- Covers the end of a robot's wheel shaft and holds the sensor that reads its angle.
- Datum: the flat back of the wheel carrier.
- The 10 mm shaft stands 8 mm out of it, with a magnet flush in its end.
- Sensor: a round module, 19.6 mm across and 4 mm thick, to sit 2 mm from the magnet and on the shaft's axis. Its lead returns into the carrier.
- The carrier offers a 24 mm bore, 5 mm deep, and three M3 threads on a 16.5 mm radius.
- Other screw heads, 9 mm across, lie on a 32 mm radius and must stay free.
- Low beside a wheel: spray, grit and stones.
- 400 a year.

The sensor must share the shaft's axis, so the cap is turned, with a 23.94 mm spigot that centres it in the carrier's bore. It is 6061-T6, which is not magnetic and leaves the magnet's field alone, and it is clear-anodised against spray.

A 20 mm bore holds the module. Its floor is 14 mm from the carrier: 8 mm of shaft, 2 mm of gap and 4 mm of module. Another 5 mm of solid metal closes the end against stones.

The flange is 54 mm across. That gives the widest sealing face that still misses the neighbouring screw heads, by 0.5 mm. From there the cap tapers to 42 mm, which leaves 1.5 mm outside the screws' counterbores, narrowing to 0.5 mm at the chamfered rim.

The three M3 heads are sunk 3.5 mm. Screws 20 mm long then reach 4.5 mm into the carrier's 5 mm of thread. The flange is bedded in flange sealant and the screws go in with threadlocker, as bare faces and threads would let spray through.

The part in CadQuery (millimetres):

```python
"""Encoder cap."""

import math
import cadquery as cq


def sin(angle):
    return math.sin(math.radians(angle))


def cos(angle):
    return math.cos(math.radians(angle))


def polar(radius, angle, centre=(0, 0)):
    return centre[0] + radius * cos(angle), centre[1] + radius * sin(angle)


def circle_of(radius, count, first=0):
    return [polar(radius, first + k * 360 / count) for k in range(count)]


CLEAR = {3: 3.4, 4: 4.5, 5: 5.5, 6: 6.6, 8: 9.0}
LEAD = 0.5  # lead-in chamfer
CAP_D = 54
CAP_END_D = 42
CAP_H = 19
CAP_PILOT = 24
CAP_ROOM = 14
CAP_SCREWS = circle_of(16.5, 3, 60)

CAP_SINK = (6, 3.5)
CAP_OUTSIDE = [
    (CAP_PILOT / 2 - LEAD, -1.5),
    (CAP_PILOT / 2 - 0.03, -1),
    (CAP_PILOT / 2 - 0.03, 0),
    (CAP_D / 2, 0),
    (CAP_D / 2, 1.5),
    (CAP_END_D / 2, 11),
    (CAP_END_D / 2, CAP_H - 1),
    (CAP_END_D / 2 - 1, CAP_H),
]
CAP_BORE = 20

result = (
    cq.Workplane("XZ")
    .polyline([(0, -1.5), *CAP_OUTSIDE, (0, CAP_H)])
    .close()
    .revolve(360, (0, 0, 0), (0, 1, 0))
    .copyWorkplane(cq.Workplane("XY", origin=(0, 0, -1.5)))
    .circle(CAP_BORE / 2)
    .cutBlind(CAP_ROOM + 1.5)
    .copyWorkplane(cq.Workplane("XY", origin=(0, 0, CAP_H)))
    .pushPoints(CAP_SCREWS)
    .cboreHole(CLEAR[3], *CAP_SINK)
)
```
